Cushioning rings end the piston travel in a small air cylinder. Four go into each, so 20,000 are made a year.

Mounting, measured from the flange that the ring seats on:
- a neck 8.5 mm across and 0.8 mm long,
- then a barb 9.5 mm across, ending at 1.3 mm.

The ring is pushed on by hand and must stay on without glue. It runs in a 16 mm barrel without touching it, and strikes a flat metal face. The metal barb must never reach that face. No more than 3 mm of stroke can be given up to the ring.

Two rings share a stop: 0.075 J and up to 650 N apiece. Air must get under the seated ring at once to start the return. Greased compressed air, 5 to 60 °C.

Grease and the need to stretch over a barb point to nitrile rubber, compression moulded, at 90 Shore A for the blow.

The ring is 14.5 mm across, which leaves 0.75 mm to the barrel for bulging. Its bead has an 8.5 mm hole and is 0.8 mm thick, so it fills the neck. Beyond it the hole widens to 9.7 mm and clears the barb.

At 2.5 mm thick it stands 1.2 mm proud of the barb. The metal would touch only after 48 % squeeze.

Four notches, 1.5 mm wide and 0.5 mm deep, cross the striking face from the hole to the rim. Without them a flat ring could seal itself to the metal and keep the air from the area inside it. The edges of the striking face are rounded to 0.3 mm.

CAD program (CadQuery, mm):

```python
"""Buffer. Seated face on z = 0; the bead lies in the collar's neck."""

import cadquery as cq

NECK_D = 8.5
NECK_W = 0.8
BARB_D = 9.5
BUFFER_D, BUFFER_H, BUFFER_R, BUFFER_ROOM = 14.5, 2.5, 0.3, 0.2  # 90 Shore A
NOTCHES, NOTCH_W, NOTCH_DEPTH = 4, 1.5, 0.5  # let the air under a seated buffer

mouth = BARB_D + BUFFER_ROOM
buffer = (
    cq.Workplane("XY")
    .circle(BUFFER_D / 2)
    .extrude(BUFFER_H)
    .faces(">Z")
    .workplane()
    .cboreHole(NECK_D, mouth, BUFFER_H - NECK_W)
    .faces(">Z")
    .edges()
    .fillet(BUFFER_R)
)
notches = (
    cq.Workplane("XY")
    .workplane(offset=BUFFER_H - NOTCH_DEPTH)
    .polarArray(mouth / 2, 0, 360, NOTCHES)
    .rect(BUFFER_D / 2, NOTCH_W)
    .extrude(BUFFER_H)
)

result = buffer.cut(notches)
```
